Holds a fuse base on the lower lip of a 35 x 7.5 rail. Heights are below the rail's centre, depths from the rail seat, widths about the middle plane.

- Rail lip: edge at 17.5 mm, 1 mm thick, lying on the seat.
- Guides: housing ribs 20.6 mm wide, 0 to 2.9 mm in front of the seat; in front of them, to 5.3 mm, grooves whose floors are 16.2 mm apart. The grooves' upper ends, at 18.8 mm, are closed and stop the latch.
- Housing rear face: 1.2 mm behind the seat. Two tracks, 1.1 mm deep and reaching 8.2 mm to each side, have a flush ridge at 22.8 mm and a shoulder at 24.4 mm.
- Spring: 4 mm across, 13 mm long free and 10 mm as fitted, 1.6 N/mm, axis 1.3 mm behind the seat, standing on the housing at 29 mm and pushing up.
- It snaps on by hand, opens with a 6.5 x 1.2 mm blade, stays open and can't fall out.
- Room: 26.8 mm wide, 7 mm behind the seat.
- V-0; 100,000 a year.

Snap, guide, detent and stop can all be one moulding, so the latch is glass-filled PA6, class V-0, moulded along its travel with two slides.

Its section is a wide U. Two lugs reach into the grooves with 0.15 mm of running play. The nose can reach 1.7 mm past the lip's edge and has a 35 degree lead-in, so pressing the base on drives it down. Behind the lip, cheeks sloped 22 degrees wedge it against the seat and take up play, which stops the nose about 1 mm past the edge.

Two arms, 1.4 mm thick, carry barbs that cross the ridges. They bend 0.9 mm at about 11.4 mm from the root: 1.5 x 1.4 x 0.9 / 11.4² = 1.5% strain. Past the ridge, 40 degree faces hold the latch open against the spring. The barbs' hooked faces meet the shoulders after about 3.8 mm and keep the latch in.

A 6.7 x 2.1 mm slot in the pull tab takes the blade. A window from the rear lets the spring in last.

The part in CadQuery (millimetres):

```python
"""Rail latch. X runs up from the rail's centre, so heights below it are negative; Y runs forward from the rail seat, Z across from the middle plane."""

from math import cos, radians, sin, tan
import cadquery as cq

PITCH = 26.8
HEIGHT = 67.7
HALF = PITCH / 2
INPUT = -1
DRAFT = 0.6
PLAY = 0.1
LIP_Y = -1.2
HOOK_X = 15.8
BACK_Y = -4.6
LEAN, AXIS_X, END_S = 5, 22.3, 8.05
LATCH_Z = 12.6
LATCH_X = -18.8
LATCH_Y = 5.3
GUIDE_Y, GUIDE_Z, GROOVE_Z, RUN = 2.9, 10.3, 8.1, 0.15
DECK_Y = LIP_Y - RUN
TAB_X, SLOT, SLOT_X = -HEIGHT / 2, (6.7, 2.1), -31.3  # the pull tab takes ISO 2380 blades to 6.5 x 1.2
WEDGE_Y = -0.15  # the latch's cheeks slope up to here and wedge the rail's lip
ARM_X, ARM_Z, ARM_W, ARM_SHEET = (-32, -19), 7.3, 4, 1.4
BARB_X, BARB_Z, BARB_H, BARB_HOOK, BARB_TOP = -20.6, (5.5, 8), 0.9, 0.1, 0.3
HOLD_ANGLE = 40
SPRING_D = 4
SPRING_X, SPRING_Y = (-29, -19), -1.3


def leaning(side, s, t):
    """The point s outward of a line and t along it; the line leans 5 degrees outward toward the front, as the housing's lower end does."""
    a = radians(LEAN)
    return side * (AXIS_X + s * cos(a) + t * sin(a)), t * cos(a) - s * sin(a)


def at_depth(side, s, y):
    """The point s outward of the same leaning line, y in front of the rail seat."""
    return leaning(side, s, (y + s * sin(radians(LEAN))) / cos(radians(LEAN)))


def drafted(base, x0, x1, y0, y1, length, radius=0):
    """Extrudes a rectangle from a workplane; it narrows by the draft as it goes."""
    section = cq.Sketch().rect(x1 - x0, y1 - y0)
    if radius:
        section = section.vertices().fillet(radius)
    return (
        base.center((x0 + x1) / 2, (y0 + y1) / 2)
        .placeSketch(section)
        .extrude(length, combine=False, taper=DRAFT)
    )


def latch_windows():
    """What the mould's slide forms from the rear: barb arms, the spring's way in and the screwdriver's slot"""
    rear, (root, tip) = BACK_Y - 2, ARM_X
    depth = DECK_Y + PLAY - rear
    grow = depth * tan(radians(DRAFT))
    back = cq.Workplane("ZX", origin=(0, rear, 0))
    deck = cq.Workplane("XZ", origin=(0, DECK_Y + PLAY, 0))
    part = cq.Workplane()
    for z in (-ARM_Z, ARM_Z):
        # the arm widens towards the deck
        w = ARM_W / 2 - PLAY + grow
        arm = drafted(deck, root - 1, tip - PLAY + grow, z - w, z + w, depth)
        gap = drafted(back, z - ARM_W / 2 - 1.05, z + ARM_W / 2 + 1.05, root, tip + 0.9, depth).cut(arm)
        relief = drafted(back, z - ARM_W / 2 - 0.5, z + ARM_W / 2 + 0.5, root, tip + 0.5, DECK_Y - ARM_SHEET - rear)
        part = part.union(gap).union(relief)
    spring = drafted(back, -SPRING_D / 2 + 0.05, SPRING_D / 2 - 0.05, SPRING_X[0] - 0.2, SPRING_X[1] + 0.05,
                     SPRING_Y - 0.3 - rear)
    slot = drafted(back, -SLOT[0] / 2, SLOT[0] / 2, SLOT_X - SLOT[1] / 2, SLOT_X + SLOT[1] / 2, depth, 0.3)
    return part.union(spring).union(slot)


def spring_trough():
    return (
        cq.Workplane("YZ", origin=(SPRING_X[0] - 0.2, SPRING_Y, 0))
        .circle(SPRING_D / 2 + 0.2)
        .extrude(SPRING_X[1] - SPRING_X[0] + 0.2)
    )


def latch_body():
    guide, lug, front = GUIDE_Z + RUN, GROOVE_Z + RUN, LATCH_Y - RUN
    latch = cq.Workplane()
    for end, way in ((2 - HOOK_X, 1), (TAB_X - 1, -1)):
        length = abs(end - BARB_X)
        grow = length * tan(radians(DRAFT))
        middle = cq.Workplane(cq.Plane((BARB_X, 0, 0), (0, 1, 0), (way, 0, 0)))
        outside = cq.Workplane(cq.Plane((end, 0, 0), (0, 1, 0), (-way, 0, 0)))
        # the channel and its mouth widen towards the end
        g, m = guide + grow, lug + PLAY + grow
        channel = drafted(outside, DECK_Y - grow, GUIDE_Y + RUN + grow, -g, g, length)
        mouth = drafted(outside, 0, front + 1, -m, m, length)
        block = drafted(middle, BACK_Y, front, -LATCH_Z, LATCH_Z, length, 0.5)
        latch = latch.union(block.cut(channel).cut(mouth))

    # the nose has a lead-in of 35 degrees for the rail's lip
    corner = at_depth(INPUT, END_S - 1, front + PLAY)
    nose = (
        cq.Workplane("XY", origin=(0, 0, -HALF))
        .polyline([
            (TAB_X, BACK_Y - 1), (-HOOK_X - 2.8, BACK_Y - 1), (-HOOK_X, DECK_Y - 0.3), (-HOOK_X, DECK_Y),
            (LATCH_X, WEDGE_Y), (LATCH_X, front + PLAY), corner, (TAB_X, DECK_Y + 0.3),
        ])
        .close()
        .extrude(PITCH)
        .edges(cq.selectors.NearestToPointSelector((*corner, 0)))
        .fillet(1.8)
    )
    latch = latch.intersect(nose)

    # barbs
    x, y = BARB_X - BARB_HOOK, LIP_Y + BARB_H
    heel = x + BARB_TOP + (y - DECK_Y) / tan(radians(HOLD_ANGLE))
    for z in (BARB_Z[0], -BARB_Z[1]):
        barb = (
            cq.Workplane("XY", origin=(0, 0, z))
            .polyline([
                (BARB_X, DECK_Y - 0.3), (heel, DECK_Y - 0.3), (heel, DECK_Y),
                (x + BARB_TOP, y), (x, y), (BARB_X, DECK_Y),
            ])
            .close()
            .extrude(BARB_Z[1] - BARB_Z[0])
        )
        latch = latch.union(barb)
    return latch


result = latch_body().cut(latch_windows()).cut(spring_trough())
```
